The ankle drives of a walking robot have no socket. A 3 mm supply lead enters at the rear and is soldered to a round board. This part guides the lead in and holds the potting compound around its cores. Sizes are from the drive's axis and its rear face.

- Rear cover: 2 mm thick, with a slot 9 wide from 9 mm off the axis out to the rim.
- Housing wall: between radii 21 and 28, with a notch 9 wide and open from the rear face to 8 mm above it. The lead enters here, radially.
- Board: its near face is 5.9 above the rear face; the wires join it 17.6 from the axis.
- Within 10.5 of the axis, stay below 4 mm, clear of a sensor.
- Nothing may stand out of the rear face or beyond radius 28.
- Splashing water outside; 400 a year.

The duct has to close a slot and a notch, and hold liquid compound until it sets. That makes it a small trough with one thick end. I print it in PA12, since 400 a year would not repay a mould and the walls are only 0.9 mm.

It is 8.8 wide, for 0.1 of glue on each side of the slot. Its underside lies flush with the rear face. The body is 4.7 high, which leaves 1.2 under the board, and drops to 3.7 near the axis for the sensor. At radius 21 it rises to 7.8 and so plugs the notch, ending at 27, inside the housing. Glue fills the 0.2 left above it. A block of the full 8 would have no play in height: a print 0.2 too high would stand out of the rear face or hold the cover off.

A 4.2 hole through that block takes the 3 mm lead with room for compound around it. Liquid compound doesn't stay there, though: it runs out through the gap of 0.6 around the lead, and the trough's sides end at 4.7, while the hole reaches up to 6.1. Poured compound alone would thus leave a way in for water. So I have the hole packed first, all round the lead and over its full length of 6, with a sealing paste that doesn't sag; the trough is filled once that has set. The trough behind is 7 wide and open upward from 12.5 to 21, so the cores can turn up to their joints at 17.6.

The part in CadQuery (millimetres):

```python
"""Lead duct plain. A trough with one mouth, in the housing's notch, where the lead enters. The cores are potted in it.

z is the drive's axis, with z = 0 at its rear face and +z into the drive; the notch lies toward +x."""

import cadquery as cq


def oblong(u0, u1, v0, v1, start, end):
    """A block between two values of x, of y and of z."""
    return cq.Workplane("XY", origin=(u0, v0, start)).box(u1 - u0, v1 - v0, end - start, centered=False)


# The small drive
tube = 8
board = 41
notch = 9
horn = (5, 12.5)
cable = 4

BOARD_ROOM = 6
COVER_THICK = 2
TUBE_BUSH = (6, 3.5)
DUCT_WALL, DUCT_HIGH, DUCT_END = 0.9, 4.7, 27
DUCT_GLUE = 0.2  # above the block in the notch, so that a print slightly too high still fits

duct_start = (tube + TUBE_BUSH[0]) / 2 + 2
half, high, wall, end = notch / 2 - 0.1, BOARD_ROOM + COVER_THICK, board / 2 + 0.5, DUCT_END

body = oblong(duct_start + 0.1, end, -half, half, 0, DUCT_HIGH).edges("|Z").fillet(1)
block = oblong(wall, end, -half, half, DUCT_HIGH, high - DUCT_GLUE).edges("|Z").fillet(1)
sensor = oblong(0, duct_start + 1.7, -end, end, DUCT_HIGH - 1, high)  # passes the rotor's sensor
trough = oblong(horn[1], wall, DUCT_WALL - half, half - DUCT_WALL, DUCT_WALL, high).edges("|Z").fillet(1)

# packed with paste round the lead before the trough is filled
mouth = (
    cq.Workplane("YZ", origin=(wall - 1, 0, high / 2))
    .circle((cable + 0.2) / 2)
    .extrude(end - wall + 2)
)

result = body.union(block).cut(sensor).cut(trough).cut(mouth)
```
